The flight electronics of a spraying drone sit on a removable panel in the top of its hub, under a cover. Design that panel.

- It fills a regular twelve-sided opening, 158 mm across flats with 9 mm corner radii, in a 1.9 mm deck. Its top is level with the deck. One flat faces +x; the datum is the centre.
- Below it stand six posts with M3 threads, on a 71 mm radius at 30, 90, 150 degrees and so on, their tops level with the deck's underside.
- It carries three units on foam pads, 148 g in all: 46 x 72 mm at the centre, 28 x 45 at x = -46 and 26 x 44 at x = 46, long sides along y.
- Leads come up from below to the front (+y) ends of the first two and to the rear ends of the first and third. They must not chafe.
- It comes out without disturbing the deck.
- 300 a year.

The panel carries only 148 g, so the deck decides its thickness: a 1.9 mm sheet of 7075-T6 lies flush. Everything is in one flat outline, so laser cutting makes it without a tool of its own.

The outline is 156 mm across flats with 8 mm corners, which leaves an even 1 mm gap in the opening. Six 3.4 mm holes on the 71 mm radius take M3 screws from above. They lie opposite the flats, with 5.3 mm of metal outside each.

Three slots pass the leads beside the units they serve: 32 x 10 mm at y = 52, ahead of the middle unit, and 16 x 10 at (-46, 38) and (46, -38). All are clear of the units' footprints. Their round ends take standard oval rubber grommets, so no lead touches a cut edge.

The part in CadQuery (millimetres):

```python
"""Access plate."""

import math
import cadquery as cq

ARMS = 6
CLEAR = {3: 3.4, 4: 4.5, 5: 5.5, 6: 6.6}
DECK_T = 1.9
PLATE_CORNER = 8
HATCH_R = 78
HATCH_SLOTS = [(0, 52, 32, 10), (-46, 38, 16, 10), (46, -38, 16, 10)]  # x, y, length, width
SPACER_RINGS = (71, 138)


def cos(a):
    return math.cos(math.radians(a))


def sin(a):
    return math.sin(math.radians(a))


def polar(r, a):
    return r * cos(a), r * sin(a)


def circle_of(r, count, start=0):
    return [polar(r, start + 360 / count * k) for k in range(count)]


INNER_SPACERS = circle_of(SPACER_RINGS[0], ARMS, 30)


def hatch(r, thickness):
    return (
        cq.Workplane("XY")
        .polyline(circle_of(r / cos(15), 12, 15))
        .close()
        .extrude(thickness)
        .edges("|Z")
        .fillet(PLATE_CORNER + r - HATCH_R)
    )


plate = hatch(HATCH_R, DECK_T)
for x, y, length, width in HATCH_SLOTS:
    plate = plate.cut(cq.Workplane("XY").center(x, y).slot2D(length, width).extrude(DECK_T))

result = (
    plate.faces(">Z")
    .workplane(origin=(0, 0, DECK_T))
    .pushPoints(INNER_SPACERS)
    .hole(CLEAR[3])
)
```
